- Connects a gearmotor's shaft to a wooden cam outside a toy's side wall.
- Datum: shaft axis, at the gearbox's face.
- Shaft: 5.4 mm across with two flats 3.7 mm apart, 9 mm long.
- Side wall: from 16.1 to 18.6 mm out, with a 12.4 mm round hole.
- Cam: 2.5 mm thick, inner face 20.6 mm out. Two 2.3 × 7 mm screws pass through it, 6.6 mm apart across the axis, on a line square to the shaft's flats.
- Torque: up to 40 N mm, when the motor stalls.
- A thumb pushes it on with the cam already fitted, from outside the wall. It must stay on without a screw in the shaft.
- 20,000 a year.

It must pass the wall from outside, so its widest part has to fit the 12.4 mm hole. I make a T: a head 11.4 × 4.8 mm for the two cam screws, which turns in the hole with 0.5 mm to spare, and an 8.2 mm stem. Overall length is 19.6 mm.

The socket takes 8 mm of the shaft. Its flats carry the torque with 0.1 mm of clearance. A tight fit all round would be hard to push on and would vary with every moulding, so only two small ribs grip the round sides, 5.3 mm apart on a 5.4 mm shaft. Tapers at the mouth lead the shaft in.

ABS suits the push fit and the self-tapping screws, which bite 4.5 mm into pilots 5.2 mm deep. I core out the stem from the cam's side to avoid a thick lump of plastic, and leave 1.6 mm between core and socket.

The part in CadQuery (millimetres):

```python
"""Coupling. The cam lies on z = 0, and the stem points to +z."""

import math

import cadquery as cq

PILOT_D = 1.8
LEAD_IN = 0.3
CAM_X = 32
CAM_SCREWS = 6.6
MOTOR_X, MOTOR_T = 2, 18.8
MOTOR_SHAFT_D, MOTOR_FLATS, MOTOR_SHAFT_L = 5.4, 3.7, 9
COUPLING_D, COUPLING_HEAD_T, COUPLING_HEAD_W, COUPLING_CORE_D, COUPLING_PILOT_L = 8.2, 6.2, 4.8, 2.8, 5.2
COUPLING_SOCKET, COUPLING_SEAT, COUPLING_PLAY = 8, 7, 0.1  # the socket's walls are clear of the shaft
COUPLING_RIB_R, COUPLING_GRIP = 0.5, 0.1  # two ribs along the seat grip it, so that a thumb pushes the cam home
COUPLING_L = CAM_X - (MOTOR_X + MOTOR_T / 2 + MOTOR_SHAFT_L - COUPLING_SOCKET)
DRAFT = 1
SIDES = (1, -1)


def double_d(d, flats):
    return cq.Sketch().circle(d / 2).rect(flats, 2 * d, mode="i")


def socket(clearance=0):  # for the TT motor's shaft
    play = COUPLING_PLAY + 2 * clearance
    return double_d(MOTOR_SHAFT_D + play, MOTOR_FLATS + play)


floor = COUPLING_L - COUPLING_SOCKET
seat = floor + COUPLING_SEAT
lead = COUPLING_L - seat
slope = math.tan(math.radians(DRAFT))

head = (
    cq.Workplane("XY")
    .slot2D(CAM_SCREWS + COUPLING_HEAD_W, COUPLING_HEAD_W)
    .extrude(COUPLING_HEAD_T, taper=DRAFT)
)
stem = cq.Workplane("XY").circle(COUPLING_D / 2).extrude(COUPLING_L, taper=DRAFT)
shaft_seat = cq.Workplane("XY", origin=(0, 0, floor)).placeSketch(socket()).extrude(COUPLING_SEAT)
# leads the shaft to the seat that grips it
mouth = (
    cq.Workplane("XY", origin=(0, 0, seat))
    .placeSketch(
        socket(),
        socket((lead - LEAD_IN) * slope).moved(cq.Location(cq.Vector(0, 0, lead - LEAD_IN))),
        socket(lead * slope + LEAD_IN).moved(cq.Location(cq.Vector(0, 0, lead))),
    )
    .loft(ruled=True)
)
coupling = head.union(stem).cut(shaft_seat).cut(mouth)

# the ribs, on the shaft's round sides
rib_points = [(0, s * ((MOTOR_SHAFT_D - COUPLING_GRIP) / 2 + COUPLING_RIB_R)) for s in SIDES]
ribs = (
    cq.Workplane("XY", origin=(0, 0, floor))
    .pushPoints(rib_points)
    .circle(COUPLING_RIB_R)
    .extrude(COUPLING_SEAT)
)
rib_tips = (
    cq.Workplane("XY", origin=(0, 0, seat))
    .pushPoints(rib_points)
    .circle(COUPLING_RIB_R)
    .extrude(2 * LEAD_IN, taper=math.degrees(math.atan(1 / 2)))  # their lead-in
)
coupling = coupling.union(ribs).union(rib_tips)

core = cq.Workplane("XY").circle(COUPLING_CORE_D / 2).extrude(floor - 1.6, taper=DRAFT)  # cores out the stem
pilots = (
    cq.Workplane("XY")
    .pushPoints([(s * CAM_SCREWS / 2, 0) for s in SIDES])
    .circle(PILOT_D / 2 + 0.04)
    .extrude(COUPLING_PILOT_L, taper=DRAFT)
)
result = coupling.cut(core).cut(pilots)
```
